We need the face of a small handset for a toy car. Datum: the centre of the joint with the back; x right, y up, heights toward the thumb.
- The back's rim is a round-ended outline, 66.5 x 35 mm, with a lip 1 mm high set in 1 mm from the edge. Two 1.7 mm thread-forming screws come through it at x ±27.6, y 0, and reach 4.8 mm past the joint.
- A circuit board, 50.6 x 26 mm, must be located with its upper face at height 1.7. It has a 2 mm hole at (-4, 8.3) and a short slot 2.2 mm wide at (-7, -8.3).
- A rubber keypad lies over the board, its mat's top at 5.4 and keys up to 8.5; they should stand about 1 mm proud. The mat has 2.8 mm holes over the board's hole and slot. Keys: 17.6 x 7.3 upright at (-15, 0.5) and level at (14.8, -2.5), 7.2 round at (-2.2, 0.5), 6.2 x 3.5 at (14.8, 5.5).
- Falls of 850 mm; 200,000 a year.

Keys at 8.5 mm that stand 1 mm proud put the face at 7.5 mm, and the mat's top at 5.4 mm leaves 2.1 mm for the wall. I keep that thickness round the sides too, in moulded ABS, which stands being dropped.

The key holes are 0.2 mm larger all round than the keys, so the rubber moves freely but can't tilt far. Two posts hang from the face and do three jobs. Their 3.2 mm shanks pass through the mat and hold it in place. Their shoulders stop the board at height 1.7, and 1.8 mm pins below locate it in its hole and slot.

Two 3.8 mm bosses reach down to the joint for the screws, with holes 5.55 mm deep. The rim is cut back inside to 0.9 mm of wall, to take the back's lip with 0.1 mm of play. The outer edge is rounded to 4.5 mm for the hand, and the sides have 2 degrees of draft. The gate is at the rim.

The part in FreeCAD (millimetres):

```python
"""Remote front."""

import math
import FreeCAD as App
import Part
from FreeCAD import Vector

DRAFT = 0.6  # degrees, on posts, ribs and pockets
PLAY = 0.1  # between mouldings that sit in each other
LIP_H = 1
SCREW_L = 6
PILOT = 1.35
BOSS_D = 3.8
SEAT = 1.2
PILOT_DEPTH = SCREW_L - SEAT + 0.75
BOARD_T = 1
REMOTE_L, REMOTE_H, REMOTE_EDGE = 66.5, 35, 4.5
REMOTE_HALF, REMOTE_WALL = 7.5, 2.1
ROCKER_L, ROCKER_W, DRIVE_KEY, STEER_KEY = 17.6, 7.3, (-15, 0.5), (14.8, -2.5)
MODE_KEY, MODE_D = (-2.2, DRIVE_KEY[1]), 7.2
SPEED_KEY = (STEER_KEY[0], 5.5)
SPEED_L = 6.2
SPEED_W = 3.5
REMOTE_BOARD_Z = 0.7
REMOTE_SCREWS, REMOTE_POSTS, POST_D, POST_PIN = [(-27.6, 0), (27.6, 0)], [(-4, 8.3), (-7, -8.3)], 3.2, 2
UP = Vector(0, 0, 1)


def post(d, z0, z1, spots=((0, 0),), angle=DRAFT):
    """Round posts or holes along z: d across at z0, and wider toward z1 by the draft."""
    wide = d + 2 * (z1 - z0) * math.tan(math.radians(angle))
    if angle:
        return [Part.makeCone(d / 2, wide / 2, z1 - z0, Vector(x, y, z0)) for x, y in spots]
    return [Part.makeCylinder(d / 2, z1 - z0, Vector(x, y, z0)) for x, y in spots]


def drafted(length, width, z0, z1, at=(0, 0), rotation=0, angle=DRAFT):
    """A stadium at z0, drawn up to z1 and narrowing by the draft."""
    r0 = width / 2
    r1 = r0 - (z1 - z0) * math.tan(math.radians(angle))
    half = (length - width) / 2
    section = Part.Face(Part.makePolygon([
        Vector(-half, -r0, z0),
        Vector(-half, r0, z0),
        Vector(-half, r1, z1),
        Vector(-half, -r1, z1),
        Vector(-half, -r0, z0),
    ]))
    middle = section.extrude(Vector(2 * half, 0, 0))
    ends = []
    for x, turn in ((half, -90), (-half, 90)):
        end = Part.makeCone(r0, r1, z1 - z0, Vector(x, 0, z0), UP, 180)
        end.rotate(Vector(x, 0, 0), UP, turn)
        ends.append(end)
    solid = middle.multiFuse(ends).removeSplitter()
    solid.rotate(Vector(0, 0, 0), UP, rotation)
    solid.translate(Vector(at[0], at[1], 0))
    return solid


REMOTE_IN, REMOTE_BOARD_TOP = REMOTE_HALF - REMOTE_WALL, REMOTE_BOARD_Z + BOARD_T


def remote_half(inset=0):
    """The front of the case, solid."""
    top = REMOTE_HALF - inset
    half = drafted(REMOTE_L - 2 * inset, REMOTE_H - 2 * inset, 0, top, angle=2)
    rim = [e for e in half.Edges if e.CenterOfMass.z > top - 0.01]
    return half.makeFillet(REMOTE_EDGE - inset, rim)


def key_pockets(grow):
    return [
        drafted(ROCKER_L + 2 * grow, ROCKER_W + 2 * grow, REMOTE_IN, REMOTE_HALF, DRIVE_KEY, 90),
        drafted(ROCKER_L + 2 * grow, ROCKER_W + 2 * grow, REMOTE_IN, REMOTE_HALF, STEER_KEY),
        drafted(SPEED_L + 2 * grow, SPEED_W + 2 * grow, REMOTE_IN, REMOTE_HALF, SPEED_KEY),
    ] + post(MODE_D + 2 * grow, REMOTE_IN, REMOTE_HALF, [MODE_KEY], -DRAFT)


def remote_rim(inset):
    return drafted(REMOTE_L - 2 * inset, REMOTE_H - 2 * inset, 0, LIP_H + PLAY)


front = remote_half()
front = front.cut(remote_half(REMOTE_WALL))
front = front.cut(remote_rim(0.9))

# these locate the board, and the back holds it on them
pins = []
for pin in post(POST_PIN - 0.2, REMOTE_BOARD_Z - 1, REMOTE_BOARD_TOP, REMOTE_POSTS, 0):
    tip = [e for e in pin.Edges if e.CenterOfMass.z < REMOTE_BOARD_Z - 1 + 0.01]
    pins.append(pin.makeChamfer(0.3, tip))

posts = post(POST_D, REMOTE_BOARD_TOP, REMOTE_IN + 0.3, REMOTE_POSTS)
bosses = post(BOSS_D, 0, REMOTE_IN + 0.3, REMOTE_SCREWS)
front = front.multiFuse(pins + posts + bosses).removeSplitter()

for hole in post(PILOT, 0, PILOT_DEPTH, REMOTE_SCREWS, 0) + key_pockets(0.2):
    front = front.cut(hole)

result = front.removeSplitter()
Part.show(result)
```
